This body of a hand-pressed bag sealer encloses 230 V parts in dry rooms; 50,000 are needed a year. Measured from its front end, centre line and the bench, it carries an aluminium heater platform (200 mm long, centred at 125.5, top 85.2 high, keel 7 wide and 9.5 deep, 2 mm wings reaching 29 mm down 30° shoulders, four nuts beneath, M3 screws from below at 50.5 and 200.5, and a 6 mm spacer for its earth lug at 212, all three on the centre line) at 80 °C under 103 N; a hinge bracket with 7 mm pegs at 262, ±18, on a seat 90 high, pulling up 43 N; and 5 mm terminal bushes at 10.5 and 230, the rear one with a 7 mm wide terminal spring that rises through the roof at 239. It also takes a 1.5 kg transformer (holes 108 x 48 mm, centred at 145, core top 54 high), a flat cover with its top face 8.3 high and screws at 34 and 220, ±26, a front timer panel tilted 8° with screws 46 mm apart, a 9 mm cord grommet at 252, 31 high, and a 1.9 mm lever leg swinging through the roof 10.9 mm off centre.

Mains parts, 80 °C and many seats at exact places call for one injection moulding in flame-retardant PC-ABS. Its walls are 2.5 mm thick, and the sides lean 2.5° so that it leaves the mould.

The platform lies in a recess with its own 2.5 mm floor. Keel, wings and nuts each have their pocket, so the wings finish flush with the shoulders and a plastic floor lies between the platform and the mains parts.

Most other seats hang from the roof. Four bosses hold the transformer by 15 mm deep screw holes. The cover's four towers are 8 mm across at the foot and are cored from above, where the wings hide the openings. Thin ribs tie them to the side walls.

The lever's slot has a slanted front end, which lies flat against the leg and stops it. A rib behind this end backs it up.

Slides form the timer window and the cord hole. The two tilted panel screw holes follow neither slide, so they are drilled afterwards.

The part in CadQuery (millimetres):

```python
"""Housing."""

import cadquery as cq
from math import asin, copysign, cos, degrees, radians, sin, tan

LENGTH, WIDTH, CORNER_R, WALL, DRAFT = 282, 77, 10, 2.5, 2.5
RIM_Z, RIDGE_Z, SEAT_Z = 7, 84.5, 90
RIDGE_HALF, SLOPE, RIDGE_R, EDGE_R = 7, 30, 5, 4
RAMP_X, RAMP, RAMP_R, VALLEY_R = 249, 60, 6, 4
BEAD_OUT, BEAD_H = 1.5, 4.5
CORD_X, CORD_Z, CORD_HOLE = 252, 31, 9
RIB = 1.5
RIB_DRAFT = 0.5
BOSS_D = 9
POST_X, POST_Y, TOWER_D, TOWER_BORE, TOWER_FLOOR_Z, POST_PILOT_L = (34, 220), 26, 8, 4.8, 20.5, 10
POSTS = [(x, side * POST_Y) for x in POST_X for side in (-1, 1)]
PILOT = {2.2: 1.7, 2.9: 2.3, 3.5: 2.8, 4.2: 3.3}  # holes for thread-forming screws
COVER_T = 0.76
COVER_Z = 7.5
REBATE = 1
POST_Z = COVER_Z + COVER_T
PLATE_X = 127
PLATE_L = 200
PLATE_SCREW_PITCH, PLATE_SCREW_S = 120, 13
WELL_D = 10.5
WELL_Z = 71.5
CLOTH_T = 0.15
PLATFORM_X = 125.5
PLATFORM_L = 200
PLATFORM_H = 9.5
PLATFORM_PITCH = 150
KEEL_W, WING_T, WING_S, BED_GAP = 7, 2, 29, 0.2  # the wings lie flush in the shoulders, under plates and trims
BOND_AT = (212, 0)
BOND_D = 6
TAPE_T = 0.18
RIBBON_Z = 85.4
RIBBON_T = 0.12
FRONT_TERMINAL_X = 10.5
REAR_TERMINAL_X, REAR_TERMINAL_Z = 230, 67
BUSH_D = 5
BUSH_L = 12
BUSH_FLANGE_T = 0.9
BUSH_GRIP = 0.08
LEAF_T = 0.46
LEAF_W = 7
LEAF_KNEE = 5.5
LEAF_LEAN = 10
PLATFORM_Z = RIBBON_Z - TAPE_T
CLOTH_Z = RIBBON_Z + RIBBON_T
TROUGH_Z = PLATFORM_Z - PLATFORM_H
PLATFORM_SCREWS = [(PLATFORM_X + side * PLATFORM_PITCH / 2, 0) for side in (-1, 1)]
LEAF_Z = REAR_TERMINAL_Z - BUSH_FLANGE_T
LEAF_RISE = (RIBBON_Z - LEAF_Z) / cos(radians(LEAF_LEAN))
HOOK_X = REAR_TERMINAL_X + LEAF_KNEE + LEAF_RISE * sin(radians(LEAF_LEAN)) + LEAF_T / cos(radians(LEAF_LEAN))
PIN_X, PIN_Z, OPEN = 264.5, 101, 27
HINGE_SCREWS = [(PIN_X - 2.5, side * 18) for side in (-1, 1)]
PEG_D = 7
PIVOT_X = -137
PIVOT_Z = -2
BAR_LOW = -13
SQUEEZE = 0.2
STRIP_T = 3.2
SHUT = degrees(asin((PIN_Z + PIVOT_Z + BAR_LOW - STRIP_T + SQUEEZE - CLOTH_Z - CLOTH_T) / PIVOT_X))  # the arm's slope when the bar lies flat
STEEL_T = 1.9
LEVER_HALF = 11.8
LEG_FRONT = -18.5
LEG_TOP = -10
LEG_LEAN = 9.5
LEG_STOP, LEG_END, STRIKER_X, STRIKER_H, STRIKER_Y, SLOT_REAR = -44, -62, -13.5, 7.5, -3.5, 263.5
LEVER_Y = -LEVER_HALF + STEEL_T / 2
CORE_X, CORE_Z, CORE_L, CORE_W, CORE_H, CORE_HOLE_INSET = 145, 30, 120, 60, 24, 6
CORE_HOLES = [(CORE_X + i * (CORE_L / 2 - CORE_HOLE_INSET), j * (CORE_W / 2 - CORE_HOLE_INSET)) for i in (-1, 1) for j in (-1, 1)]
DIAL_X, DIAL_Z, DIAL_TILT = -7.3, 42, 8
PANEL_T = 2.2
PANEL_SCREW_Y = 23
PANEL_PILOT_L = 11
WINDOW_HALF = 19.5
WINDOW_Z = (26.5, 65)


def at(place, x=0, y=0, z=0):
    return cq.Vector(*(place * cq.Location((x, y, z))).toTuple()[0])


STRIKE = at(cq.Location((PIN_X, 0, PIN_Z), (0, 1, 0), SHUT), STRIKER_X, 0, LEG_END + STRIKER_H / 2)
ARM = cq.Location((PIN_X, 0, PIN_Z), (0, 1, 0), OPEN)
SIDES = [cq.Location((PLATE_X, 0, 0), (0, 0, 1), turn) for turn in (0, 180)]
SHOULDER = cq.Location((0, -RIDGE_HALF, RIDGE_Z), (1, 0, 0), SLOPE)
PLATE_SCREWS = [side * SHOULDER * cq.Location((i * PLATE_SCREW_PITCH / 2, -PLATE_SCREW_S, 0)) for side in SIDES for i in (-1, 1)]
DIAL = cq.Location((DIAL_X, 0, DIAL_Z), (0, 1, 0), DIAL_TILT) * cq.Location(cq.Plane((0, 0, 0), (0, -1, 0), (-1, 0, 0)))
CORD_ENTRY = cq.Location((CORD_X, -WIDTH / 2 + (CORD_Z - RIM_Z) * tan(radians(DRAFT)), CORD_Z), (1, 0, 0), 90 - DRAFT)


def level(z):
    return cq.Workplane("XY", origin=(0, 0, z))


def rounded(length, width, radius):
    return cq.Sketch().rect(length, width).vertices().fillet(radius)


def flared(x, y, z, length, width, height, angle):
    """A block that stands at z and widens upwards, with sharp corners."""
    spread = 2 * height * tan(radians(angle))
    return (
        cq.Workplane("XY", origin=(x, y, z))
        .rect(length, width)
        .workplane(offset=height)
        .rect(length + spread, width + spread)
        .loft(ruled=True)
    )


def both_sides(half):
    return [*half, *[(-y, z) for y, z in reversed(half)]]


def leg_front(z):
    return LEG_FRONT + (z - LEG_TOP) * tan(radians(LEG_LEAN))


def housing_form(inset):
    """The outer form of the housing, made smaller all round by inset."""
    ridge, seat = RIDGE_Z - inset, SEAT_Z - inset
    half, ramp = RIDGE_HALF - inset * tan(radians(SLOPE / 2)), RAMP_X + inset * tan(radians(RAMP / 2))
    eave = ridge - (WIDTH - half) * tan(radians(SLOPE))

    def in_valley(edge):
        c = edge.Center()
        on_ramp = abs(c.x - ramp + (seat - c.z) / tan(radians(RAMP))) < 0.01
        return on_ramp and abs(c.y) < WIDTH - 1 and eave < c.z < ridge + 0.01

    rear = (
        cq.Workplane("XZ")
        .polyline([(ramp - seat / tan(radians(RAMP)), 0), (LENGTH, 0), (LENGTH, seat), (ramp, seat)])
        .close()
        .extrude(WIDTH, both=True)
        .faces(">Z").edges("<X").fillet(RAMP_R - inset)
    )
    roof = (
        cq.Workplane("YZ")
        .polyline([(-WIDTH, 0), (WIDTH, 0), (WIDTH, eave), (half, ridge), (-half, ridge), (-WIDTH, eave)])
        .close()
        .extrude(LENGTH)
        .faces(">Z").edges("|X").fillet(RIDGE_R - inset)
        .union(rear)
        .edges().filter(in_valley).fillet(VALLEY_R + inset)
    )
    return (
        cq.Workplane("XY", origin=(LENGTH / 2, 0, RIM_Z))
        .placeSketch(rounded(LENGTH - 2 * inset, WIDTH - 2 * inset, CORNER_R - inset))
        .extrude(SEAT_Z, taper=DRAFT)
        .intersect(roof)
        .faces().filter(lambda f: abs(f.normalAt().z - sin(radians(DRAFT))) < 0.01)  # the walls
        .edges().filter(lambda e: e.BoundingBox().zmin > RIM_Z + 1)  # their upper edges
        .fillet(EDGE_R - inset)
    )


def lever_slot():
    """The opening for the lever's leg and the terminal spring. Its slanted front end stops the lever; the hinge bracket covers its rear end."""
    low, high = (at(ARM, leg_front(z), 0, z) for z in (LEG_STOP, 0))
    outer, inner = LEVER_Y - 2.4, LEVER_Y + 2.4
    corners = [
        (low.x, outer), (SLOT_REAR, outer), (SLOT_REAR, inner), (STRIKE.x + 2, inner), (STRIKE.x + 2, STRIKER_Y + 1), (HOOK_X + 4, STRIKER_Y + 1),
        (HOOK_X + 4, LEAF_W - 2), (HOOK_X - 4, LEAF_W - 2), (HOOK_X - 4, inner), (low.x, inner), (low.x, outer),
    ]
    profile = cq.Sketch().polygon(corners).vertices(">X or >Y or (>>X[-2] and >>Y[-2])").fillet(1)
    behind_stop = (
        cq.Workplane(cq.Plane(low, (0, 1, 0), (high - low).cross(cq.Vector(0, -1, 0))))
        .rect(150, 150)
        .extrude(150)
    )
    return level(low.z).placeSketch(profile).extrude(SEAT_Z + 1 - low.z, taper=1).intersect(behind_stop)


def under_shoulder(y, depth):
    """The point (y, z) that lies so deep under the shoulder's face."""
    return y, RIDGE_Z - (y - RIDGE_HALF) * tan(radians(SLOPE)) - depth / cos(radians(SLOPE))


WING_Y = -at(SHOULDER, y=-WING_S).y


def platform_bed(grow):
    """The recess for the platform's keel, wings and nuts, made larger all round by grow."""
    keel, depth, low = KEEL_W / 2 + BED_GAP + grow, WING_T + BED_GAP + grow, under_shoulder(WIDTH / 2, 2 * WALL)[1]
    wells = [at(screw, z=-WING_T - 1).toTuple()[:2] for screw in PLATE_SCREWS]
    return (
        cq.Workplane("YZ")
        .polyline(both_sides([(keel, TROUGH_Z - grow), under_shoulder(keel + 0.15, depth), under_shoulder(WIDTH / 2, depth), (WIDTH / 2, SEAT_Z)]))
        .close()
        .extrude(LENGTH)
        .intersect(flared(PLATFORM_X, 0, low, PLATFORM_L + 2 * (BED_GAP + grow), 2 * (WING_Y + BED_GAP + grow), SEAT_Z - low, 1))
        .union(level(WELL_Z - grow).pushPoints(wells).circle(WELL_D / 2 + grow).extrude(RIDGE_Z - WELL_Z, taper=-1))
    )


def tower_bores():
    """The cover's towers are cored from above, under the platform's wings."""
    return level(TOWER_FLOOR_Z).pushPoints(POSTS).circle(TOWER_BORE / 2).extrude(RIDGE_Z, taper=-1)


def inside_parts():
    # towers for the cover's screws
    inside = level(POST_Z).pushPoints(POSTS).circle(TOWER_D / 2).extrude(RIDGE_Z, taper=-1)
    for x, y in POSTS:
        inside = inside.union(flared(x, (y + copysign(WIDTH / 2, y)) / 2, POST_Z, RIB, WIDTH / 2 - POST_Y, RIDGE_Z, RIB_DRAFT))
    # the transformer hangs from these
    inside = inside.union(level(CORE_Z + CORE_H).pushPoints(CORE_HOLES).circle(BOSS_D / 2 - 0.3).extrude(CORE_H, taper=-RIB_DRAFT))
    inside = inside.union(platform_bed(WALL))
    # bosses of the two terminals
    front_z = RIBBON_Z - BUSH_L + 0.3
    inside = (
        inside
        .union(level(front_z).pushPoints([(FRONT_TERMINAL_X, 0)]).circle(BOSS_D / 2).extrude(BUSH_L, taper=-1))
        .union(flared(FRONT_TERMINAL_X / 2, 0, front_z, FRONT_TERMINAL_X, 4, BUSH_L, 1))
        .union(level(REAR_TERMINAL_Z).pushPoints([(REAR_TERMINAL_X, 0)]).circle(BOSS_D / 2).extrude(RIDGE_Z - REAR_TERMINAL_Z, taper=-1))
    )
    # backs the lever's stop
    inside = inside.union(flared(PLATE_X + PLATE_L / 2 - 2, LEVER_Y, TROUGH_Z - WALL, 14, 2.4, PLATFORM_H, 1))
    return inside.intersect(housing_form(WALL / 2))


def moulded_housing():
    rim = cq.Workplane("XY", origin=(LENGTH / 2, 0, RIM_Z))
    bead = (
        rim.placeSketch(rounded(LENGTH + 2 * BEAD_OUT, WIDTH + 2 * BEAD_OUT, CORNER_R + BEAD_OUT))
        .extrude(BEAD_H)
        .faces(">Z").edges().fillet(BEAD_H / 2)
        .faces("<Z").edges().fillet(BEAD_OUT)
    )
    # bosses for the panel
    behind_panel = cq.Workplane(cq.Plane(DIAL)).workplane(offset=-PANEL_T).rect(150, 150).extrude(-50)
    bosses = (
        cq.Workplane("YZ", origin=(DIAL_X, 0, at(DIAL, z=-PANEL_T - 3).z))
        .pushPoints([(-PANEL_SCREW_Y, 0), (PANEL_SCREW_Y, 0)])
        .circle(2.9)
        .extrude(WALL - DIAL_X + 1, taper=-1)
        .intersect(behind_panel)
    )
    # rebate for the cover
    rebate = rim.placeSketch(rounded(LENGTH - 2 * REBATE, WIDTH - 2 * REBATE, CORNER_R - REBATE)).extrude(POST_Z - RIM_Z)
    # timer window
    window = (
        cq.Workplane("YZ", origin=(0, 0, sum(WINDOW_Z) / 2))
        .placeSketch(rounded(2 * WINDOW_HALF, WINDOW_Z[1] - WINDOW_Z[0], 1))
        .extrude(3 * WALL, taper=1)
    )
    housing = (
        housing_form(0)
        .union(bosses)
        .union(bead)
        .cut(housing_form(WALL))
        .cut(rebate)
        .union(inside_parts())
        .cut(platform_bed(0))
        .cut(window)
        .cut(lever_slot())
        .cut(tower_bores())
    )
    front, rear = [(FRONT_TERMINAL_X, 0)], [(REAR_TERMINAL_X, 0)]
    for centres, z, diameter, depth, taper in (
        (CORE_HOLES, CORE_Z + CORE_H, PILOT[4.2] + 0.1, 15, RIB_DRAFT),
        (rear, REAR_TERMINAL_Z, BUSH_D - 0.3, BUSH_L + 2.5, RIB_DRAFT),
        (POSTS, POST_Z, PILOT[3.5], POST_PILOT_L, 0),
        (PLATFORM_SCREWS, TROUGH_Z - WALL, 3.8, WALL, 0),
        ([BOND_AT], TROUGH_Z - WALL, BOND_D + 0.8, WALL, 0),
        (HINGE_SCREWS, SEAT_Z - WALL, PEG_D + 0.2, WALL, 0),
        (front, RIDGE_Z - BUSH_L, BUSH_D - BUSH_GRIP, BUSH_L, 0),
        (rear, REAR_TERMINAL_Z, BUSH_D - BUSH_GRIP, BUSH_L - BUSH_FLANGE_T + 0.2, 0),
    ):
        housing = housing.cut(level(z).pushPoints(centres).circle(diameter / 2).extrude(depth, taper=taper))
    cord_hole = cq.Workplane(cq.Plane(CORD_ENTRY)).workplane(offset=-2 * WALL).circle(CORD_HOLE / 2).extrude(3 * WALL)
    return housing.cut(cord_hole)


panel_pilots = (
    cq.Workplane(cq.Plane(DIAL))
    .workplane(offset=-PANEL_T)
    .pushPoints([(-PANEL_SCREW_Y, 0), (PANEL_SCREW_Y, 0)])
    .circle(PILOT[2.9] / 2)
    .extrude(-PANEL_PILOT_L)
)

result = moulded_housing().cut(panel_pilots)
```
